Six of these carry a 900 kg tracked loader on the lower run of its rubber tracks, 240 a year, in abrasive slurry at up to 0.9 m/s, and one may briefly bear 4.4 kN. Measured from the track's middle plane and the roller's axle, the running face lies 75 mm below; two rows of guide lugs stand 17 to 37 mm out on each side and reach to 56 mm below the axle; the side plates are 74 mm out; and a wheel of 260 mm diameter and 28 mm width in the same plane can come within 163 mm, axle to axle. The fixed shaft has shoulders 33 mm out for ball bearings 25 × 52 × 15, followed by a 4 mm space, a shaft seal of 52 × 7 and, from 59.6 mm out, a fixed dirt cap 62 mm across and 4 mm thick; greasing is through an M8 × 1 nipple.

The track's lugs decide the shape: two treads of 150 mm diameter, each 27 mm wide, begin 41 mm from the middle and so pass the lugs with 4 mm to spare. I turn the roller from C45 bar and harden the treads against grit.

Between the treads the hub is 72 mm across, which leaves 10 mm of wall over the bearings. In the middle it narrows to 60 mm, because the neighbouring wheel's rim reaches to 33 mm from the axle and a waist of 30 mm radius still clears it.

The roller turns under a fixed load, so its outer bearing rings must sit tight: the seats are 51.98 mm. Each seat runs on outward to hold the seal, so both are finished in one cut. Outside it, a recess of 63.2 mm surrounds the dirt cap with a 0.6 mm gap, which packed with grease keeps slurry off the lip. The nipple's hole enters at the waist, 20 mm off the middle, and feeds the 40 mm bore between the bearings.

CAD program (CadQuery, mm):

```python
"""Roller. Its axle is drawn along z, and the track's middle plane is z = 0."""

import cadquery as cq

ROLLER_D = 150
ROLLER_HALF = 68
ROLLER_TREAD = 27
ROLLER_WAIST, ROLLER_NECK, ROLLER_HUB, ROLLER_BORE, ROLLER_DISH, ROLLER_SEAT = 60, 28, 72, 40, 120, 33
BEARING_OD = 52
BEARING_W = 15
SEAT_D = BEARING_OD - 0.02
SEAL_W = 7
COLLAR_LEAD = 4
CAP_D = 62
CAP_GAP = 0.6
CAP_SUNK = 3
SEAL_FACE = BEARING_W + COLLAR_LEAD + SEAL_W  # from a bearing's shoulder to the mouth of its seat
WHEEL_FACE = SEAL_FACE + CAP_SUNK


def both_ends(half):
    """A turned profile (r, z) given from the bore round one end to the outside, with its mirror image."""
    return [*half, *((r, -z) for r, z in half[::-1])]


def wheel_seat(shoulder):
    """The bore of a wheel from its middle outward: the seat for bearing and seal, and the recess for the dirt cap."""
    r, mouth, recess = SEAT_D / 2, shoulder + SEAL_FACE, CAP_D / 2 + CAP_GAP
    return [(ROLLER_BORE / 2, shoulder), (r, shoulder), (r, mouth - 0.8), (r + 0.8, mouth), (recess, mouth), (recess, shoulder + WHEEL_FACE)]


ROLLER_NIPPLE = (ROLLER_WAIST / 2, 0, ROLLER_NECK - 8)  # beside the neighbouring wheel's rim, which enters the waist when the two are closest

r, inner, floor = ROLLER_D / 2, ROLLER_HALF - ROLLER_TREAD, ROLLER_SEAT + WHEEL_FACE
roller = (
    cq.Workplane("XZ")
    .polyline(both_ends([*wheel_seat(ROLLER_SEAT), (ROLLER_DISH / 2 - 6, floor), (ROLLER_DISH / 2, ROLLER_HALF), (r - 2, ROLLER_HALF), (r, ROLLER_HALF - 2),
                         (r, inner), (ROLLER_HUB / 2, inner), (ROLLER_HUB / 2, ROLLER_NECK), (ROLLER_WAIST / 2, ROLLER_NECK)]))
    .close()
    .revolve(360, (0, 0, 0), (0, 1, 0))
)
nipple_hole = cq.Workplane("YZ", origin=ROLLER_NIPPLE).circle(4).extrude(-ROLLER_WAIST / 2)  # M8 x 1

result = roller.cut(nipple_hole)
```
